An aileron servo hangs on a removable cover under a drone's right wing. Design the surround that holds this cover flush with the underside and takes the servo's stall torque of 3.5 N m, which acts about a spanwise axis. 120 a year; rain and dust outside.

Take the cover's centre as datum. The cover is 72 mm along the chord by 64 mm along the span, 1.7 mm thick, with 3.5 mm corners. Six 2.2 × 6.5 mm screws stand in two rows 65 mm apart along the chord, at 28.5 mm pitch. What hangs on the cover is 56 mm long along the chord, and reaches 28.3 mm inboard and 23 mm outboard of the centre; it must pass.

The skin's opening is 73 × 65 mm. Skin and glue take 0.85 mm. Above the cover the wing is about 46 mm deep at 31 mm forward and 36 mm at 32 mm aft. Foam fills the wing round the surround; a card sleeve of 86 × 79 mm keeps it out of the surround itself. A 4 mm lead comes to the servo spanwise from inboard, 15 mm forward of the centre and 13 mm above the outer face.

The surround needs a stepped rim and deep thin webs in one piece, and it is glued in for good. Sintered PA12 gives that without a tool.

The rim is 84 × 76 mm. Its outer 5.5 mm are glued under the skin. A rebate as deep as the cover, 1.7 mm from the wing's outer face, brings the cover flush. Skin and glue give 0.85 mm of this, so the rim itself is cut by only 0.85 mm. Inside it a ledge 5.5 mm thick carries six 1.75 mm pilot holes. The window is 59 × 58 mm, which lets the servo pass and leaves 2 mm of nylon to the screw holes.

The torque acts in the plane of the chord, so two 2.4 mm webs stand in that plane, one at each spanwise end. They are 63 mm long. Over about their rear 36 mm they are glued to the upper skin, some 38 mm above the lower one, and 3.5 N m over that height is a pair of only 92 N forces along the skins. On 2 × 36 × 2.4 = 173 mm² of glue that is 0.5 N/mm². Further forward a gap of up to about 3.5 mm stays open and carries nothing. A 9 mm hole in the inboard web passes the lead; the same hole in the outboard web stays empty.

The model, in build123d:

```python
"""Wing servo frame right, drawn in its place in the aircraft: x forward, y to the left, z up.
The centre of the cover's outer face, the brief's datum, lies at about (-227, -1048, 529), and the cover faces down."""

import math
from functools import cache
from types import SimpleNamespace
from build123d import *

FOIL_SKIN = 0.7
BOND = 0.15
EDGE = 1.0
PLY = 3
PILOT = {2.2: 1.75, 2.9: 2.3, 3.5: 2.8}  # holes for thread-forming screws
INCIDENCE = 2.6
WING_TOP = (((1.25, 2.4), (5, 4.9), (10, 6.8), (20, 8.9), (30, 9.8), (40, 9.8), (50, 9.2), (60, 8.0)), 72, 11.5)
WING_BOTTOM = (((1.25, 1.6), (5, 2.9), (10, 3.5), (18, 3.8)), 28, INCIDENCE)  # flat and level behind the nose
WING = (WING_TOP, WING_BOTTOM)
SPLIT_Y = 680
TIP_Y = 1716
ROOT_CHORD, TIP_CHORD, WING_Z, TIP_SETBACK, TIP_RISE = 420, 294, 518, 74, 30
AILERON_Y, AILERON_CHORDS, AILERON_HORN_Y = 908, (76, 52), 1070
OUTER_RIB_YS = (AILERON_Y - PLY / 2, 1120)
AILERON_THROW = (20, 20)
HINGE_DEPTH = 4.5
HINGE_GAP = 1.2
LINK = 92
SERVO_SOCKET_X = 25
COVER, COVER_MIDDLE, COVER_FACE, COVER_HOLES, BAY_RIM, BAY_DEPTH, BAY_WEB = (72, 64, 1.7), (10, -20), 11.8, (65, 57), 6, 5.5, 2.4


def sin(degrees):
    return math.sin(math.radians(degrees))


def cos(degrees):
    return math.cos(math.radians(degrees))


def tan(degrees):
    return math.tan(math.radians(degrees))


def steps(first, last, pitch):
    count = max(round(abs(last - first) / pitch), 1)
    return [first + (last - first) * k / count for k in range(count + 1)]


def block(xs, ys, zs):
    return Solid.make_box(*(abs(b - a) for a, b in (xs, ys, zs)), Plane((min(xs), min(ys), min(zs))))


def rod(d, start, end):
    run = Vector(end) - Vector(start)
    return Solid.make_cylinder(d / 2, run.length, Plane(start, z_dir=run))


def spot(body, start, way, x_dir):
    """The place on a body's skin that a ray meets first, with z outward."""
    point, normal = min(body.find_intersection_points(Axis(start, way)), key=lambda hit: (hit[0] - Vector(start)).length)
    normal = -normal if normal.dot(Vector(way)) > 0 else normal
    return Plane(point, Vector(x_dir) - normal * normal.dot(Vector(x_dir)), normal).location


def foil_side(side, chord, inset, thick=1.0, end=None):
    """One side of an aerofoil, x aft and y outward: its curve from the nose, and the straight run to end."""
    table, straight, angle = side
    slope = tan(angle) * thick
    height = lambda u: EDGE + (chord - u) * slope
    stations = [0, *(s / 100 for s, _ in table), straight / 100]
    points = [(0, 0), *((s * chord / 100, h * thick * chord / 100) for s, h in table), (stations[-1] * chord, height(stations[-1] * chord))]
    roots = [s ** 0.5 for s in stations]
    curve = Edge.make_spline(points, [Vector(0, points[1][1] / roots[1]), Vector(1, -slope) * 2 * roots[-1] * chord], parameters=roots, scale=False)
    runs = [0.12 * k / 18 + 0.88 * (k / 18) ** 2.2 for k in range(19)]
    points = [curve.position_at(r) + curve.tangent_at(r).cross(Vector(0, 0, 1)) * inset for r in runs]
    curve = Edge.make_spline(points, [curve.tangent_at(r) * curve.length for r in (0, 1)], parameters=runs, scale=False)
    end = end or chord
    return curve, Edge.make_line(points[-1], (end, height(end) - inset * math.hypot(1, slope)))


def foil(shape, chord, inset=0.0, thick=1.0, end=None, blunt=0.0):
    """The whole section; blunt is the share of each curve that a flat nose cuts off."""
    upper, lower = ([curve.trim(blunt, 1) if blunt else curve, run] for curve, run in (foil_side(side, chord, inset, thick, end) for side in shape))
    lower = [edge.rotate(Axis.X, 180) for edge in lower]
    nose = [Edge.make_line(lower[0] @ 0, upper[0] @ 0)] if blunt else []
    return Wire([*upper, Edge.make_line(upper[1] @ 1, lower[1] @ 1), *lower[::-1], *nose])


def wing_station(y):
    """The plane of the wing's section at y (origin at the nose, x aft, y up) and its chord."""
    out = max(y - SPLIT_Y, 0) / (TIP_Y - SPLIT_Y)
    chord = ROOT_CHORD + (TIP_CHORD - ROOT_CHORD) * out
    nose = (-TIP_SETBACK * out, y, WING_Z + TIP_RISE * out + chord * sin(INCIDENCE) + EDGE * cos(INCIDENCE))
    return Plane(nose, (-cos(INCIDENCE), 0, -sin(INCIDENCE)), (0, 1, 0)), chord


def wing_section(y, inset=0.0, short=0.0):
    plane, chord = wing_station(y)
    return plane * foil(WING, chord, inset, end=chord - short)


@cache
def wing_body(y0, y1, inset=0.0, short=0.0):
    return Solid.make_loft([wing_section(y, inset, short) for y in (y0, y1)], ruled=True)


def flap(shape, ends, horn_at, end_gap, throw, hinges):
    """A control surface between two sections (plane, chord, its own chord). Its frame lies on the hinge line at the horn: x forward, y along the hinge, z out of the unbroken face."""
    face = lambda plane, chord, ahead, side: plane.from_local_coords((chord - ahead, side * (EDGE + ahead * tan(shape[side < 0][2]))))
    noses, tails = ([face(plane, chord, own * part, 1) for plane, chord, own in ends] for part in (1, 0))
    along = (noses[1] - noses[0]).normalized()
    up = along.cross(tails[0] - noses[0]).normalized()
    frame = Plane(noses[0] + (noses[1] - noses[0]) * horn_at - up * HINGE_DEPTH, along.cross(up), up)
    a, b, c = (frame.to_local_coords(face(*ends[k][:2], ahead, -1)) for k, ahead in ((0, 0), (0, 50), (1, 0)))
    noses, tails = ([frame.to_local_coords(p) for p in points] for points in (noses, tails))
    outline = [(-HINGE_GAP, noses[0].Y + end_gap), (tails[0].X, tails[0].Y + end_gap), (tails[1].X, tails[1].Y - end_gap), (-HINGE_GAP, noses[1].Y - end_gap)]
    stations = steps(noses[0].Y + 45, noses[1].Y - 45, (noses[1].Y - noses[0].Y - 90) / (len(hinges) - 1))
    return SimpleNamespace(frame=frame, outline=outline, span=(noses[0].Y, noses[1].Y), under=Plane(a, b - a, (b - a).cross(c - a)), throw=throw, hinges=[y + shift for y, shift in zip(stations, hinges)])


AILERON = flap(WING, [(*wing_station(y), own) for y, own in zip((AILERON_Y, TIP_Y), AILERON_CHORDS)], (AILERON_HORN_Y - AILERON_Y) / (TIP_Y - AILERON_Y), 1.5, AILERON_THROW, (0,) * 6)


def servo_place(horn, body, sunk):
    """Where the servo of a horn lies: z along its shaft, y out through its cover, which is flush with the skin."""
    frame = Plane(horn)
    skin = Plane(spot(body, frame.from_local_coords((LINK + COVER_MIDDLE[0], COVER_MIDDLE[1], -80)), frame.z_dir, frame.x_dir))
    out = (skin.z_dir - frame.y_dir * skin.z_dir.dot(frame.y_dir)).normalized()
    drop, forward = (skin.origin - frame.origin).dot(out) - COVER_FACE - sunk, out.cross(frame.y_dir)
    return Plane(frame.origin + out * drop + forward * math.sqrt(LINK ** 2 - drop ** 2), forward, frame.y_dir).location


AILERON_SERVO = servo_place(AILERON.frame.location, wing_body(SPLIT_Y, TIP_Y), 0)
COVER_PLANE = Plane((COVER_MIDDLE[0], COVER_FACE, COVER_MIDDLE[1]), (1, 0, 0), (0, 1, 0))  # in the servo's frame, z outward
RIB_INSET = FOIL_SKIN + BOND


def bay_opening(servo):
    """The cut-out of a skin for a servo's cover."""
    with BuildSketch(Plane(servo * COVER_PLANE.location)) as opening:
        RectangleRounded(COVER[0] + 1, COVER[1] + 1, 4)
    return opening.sketch


def bay_blank(servo):
    """A rim for the cover, and two webs to the far skin, which take the servo's torque; its lead passes through the inboard one."""
    reach = COVER[1] / 2 + BAY_RIM - BAY_WEB / 2
    webs = [block((-22, 41), (-30, COVER_FACE - 3), (z - BAY_WEB / 2, z + BAY_WEB / 2)).cut(rod(9, (SERVO_SOCKET_X, -1, z - BAY_WEB), (SERVO_SOCKET_X, -1, z + BAY_WEB))) for z in (COVER_MIDDLE[1] - reach, COVER_MIDDLE[1] + reach)]
    with BuildPart() as blank:
        with BuildSketch(Plane(servo * COVER_PLANE.location).offset(3)):
            RectangleRounded(COVER[0] + 2 * BAY_RIM, COVER[1] + 2 * BAY_RIM, 8)
        extrude(amount=-3 - COVER[2] - BAY_DEPTH)
        add([servo * web for web in webs])
    return blank.part


def bay_room(servo):
    """The cover's rebate, the servo's way in and the holes of the cover's screws."""
    plane = Plane(servo * COVER_PLANE.location).offset(-COVER[2])
    with BuildPart() as room:
        extrude(bay_opening(servo), 5)
        extrude(bay_opening(servo), -COVER[2])
        with BuildSketch(plane):
            RectangleRounded(COVER_HOLES[0] - 6, COVER_HOLES[1] + 1, 2)
            with GridLocations(COVER_HOLES[0], COVER_HOLES[1] / 2, 2, 3):
                Circle(PILOT[2.2] / 2)
        extrude(amount=-BAY_DEPTH - 0.5)
    return room.part


def servo_frame(servo, body):
    with BuildPart() as frame:
        add(bay_blank(servo))
        add(body, mode=Mode.INTERSECT)
        add(bay_room(servo), mode=Mode.SUBTRACT)
    return frame.part


@cache
def make_wing_servo_frame_left():
    return servo_frame(AILERON_SERVO, wing_body(*OUTER_RIB_YS, RIB_INSET, 24))


part = make_wing_servo_frame_left()

with BuildPart() as other:
    add(part.mirror(Plane.XZ))

result = other.part
```
